The front part of a drone's right landing runner, right as seen from in front of the drone, needs a soft cover that grips by itself and cushions touchdown. The runner is a 20 mm round. From the cover's front end, a leg fitting 26 mm across meets the runner at 109 mm, coming down from the inner side at 26.7 degrees to vertical as seen from the front, and leaning 7.2 degrees to the rear as it rises; its bolt head, 9.5 mm wide, stands 13.7 mm from the runner's axis on the opposite side and must not touch the ground. At 324 mm a brace fitting, 24 mm across, goes round the runner and points straight inward. It is already in place when the cover is slid on from the front, while the leg comes later. The next cover starts at 343 mm. Landing puts up to 760 N on the whole runner, whose covers touch the ground over 570 mm, outdoors. Make 300 a year.

Foam tube cut to 343 mm does the whole job, with no mould and no fastening. Its bore is 19.4 mm, so it stretches 0.6 mm over the runner and stays put. The outside is 36 mm: that leaves 8 mm of foam under the metal and keeps the bolt head about 4 mm inside the surface. That is without load. Squashed by 4 mm, the foam touches the ground over a width of 2 × √(18² − 14²) = 23 mm, so it must push back with 760 / (570 × 23) = 0.06 MPa when squeezed by about a third, which is the average over that width: half in the middle, nothing at the edges. Order a firm closed-cell foam that does so by its data sheet; a softer one lets the bolt head touch the ground.

The windows follow from the order of assembly. The leg gets a round 25 mm window, 1 mm under the fitting, so that the foam closes round it; a 10 mm hole opposite clears the bolt head. The brace fitting is there first, so its 25 mm window runs out through the rear end as a slot, and the sleeve can slide up to the fitting and past its stem. The slot narrows to 21 mm at that end, 3 mm under the stem, so the foam has to be spread there as it passes. Behind the stem the foam just stretches over the fitting's back, which stands 2 mm proud of the runner.

The model, in CadQuery:

```python
"""Right black sleeve.

The runner's axis is the y axis, with the sleeve's front end at y = -385 and its rear end at y = -42.
z is up, and the drone's middle lies toward -x.
"""

import math
import cadquery as cq


def sin(degrees):
    return math.sin(math.radians(degrees))


def cos(degrees):
    return math.cos(math.radians(degrees))


def tan(degrees):
    return math.tan(math.radians(degrees))


FOAM_D = 36
FOAM_BORE = 19.4
SKID_Z = FOAM_D / 2
SKID_FRONT = -385
RED_FROM = -42
HOOP_Y = 215
HOOP_Z = 453
SPLAY = 26.5
RAKE = 8
HOOP_H = (HOOP_Z - SKID_Z) / cos(RAKE)
BRACE_Y = -HOOP_H * sin(RAKE)
TEE_D = 26
TEE_START = 6.5
TEE_SKEW = math.degrees(math.asin(cos(SPLAY) * sin(RAKE)))
TEE_ROLL = math.degrees(math.atan(tan(SPLAY) / cos(RAKE)))


def bolt_place(side, end):
    """On a skid, in its own frame: z toward the leg at that end, or toward the brace for end 0."""
    return cq.Location((0, BRACE_Y + end * HOOP_Y, 0)) * cq.Location(
        (0, 0, 0), (0, 1, 0), -side * (TEE_ROLL if end else 90)
    )


def tee_place(side, end):
    return bolt_place(side, end) * cq.Location((0, 0, 0), (1, 0, 0), -TEE_SKEW * abs(end))


UNDER = cq.Location((0, 0, 0), (1, 0, 0), 180)

TEE_WINDOW, BOLT_WINDOW = TEE_D - 1, 10


def sleeve_holes(side, ends):
    """A window for each tee, and a smaller one opposite for a leg's bolt. The brace's window runs on to the sleeve's end."""

    def window(place):
        top = FOAM_D / 2 + 2
        return place * cq.Location((0, 0, top)), TEE_WINDOW, top - TEE_START

    def second(end):
        if end:
            place = bolt_place(side, end) * UNDER * cq.Location((0, 0, FOAM_D / 2))
            return place, BOLT_WINDOW, FOAM_D / 2 - 5
        return window(cq.Location((0, TEE_WINDOW / 2, 0)) * tee_place(side, 0))

    return [hole for end in ends for hole in (window(tee_place(side, end)), second(end))]


def drill(diameter, depth):
    return (
        cq.Workplane("XZ")
        .polyline([
            (0, 0),
            (diameter / 2, 0),
            (diameter / 2, -depth),
            (0, -depth - diameter / 2 / tan(59)),  # the drill's point
        ])
        .close()
        .revolve(360, (0, 0), (0, 1))
    )


side = 1
ends = (-1, 0)

foam = (
    cq.Workplane("XZ", origin=(0, RED_FROM, 0))
    .circle(FOAM_D / 2)
    .circle(FOAM_BORE / 2)
    .extrude(RED_FROM - SKID_FRONT)
)
for place, diameter, depth in sleeve_holes(side, ends):
    foam = foam.cut(cq.Workplane(obj=drill(diameter, depth).val().moved(place)))

result = foam
```
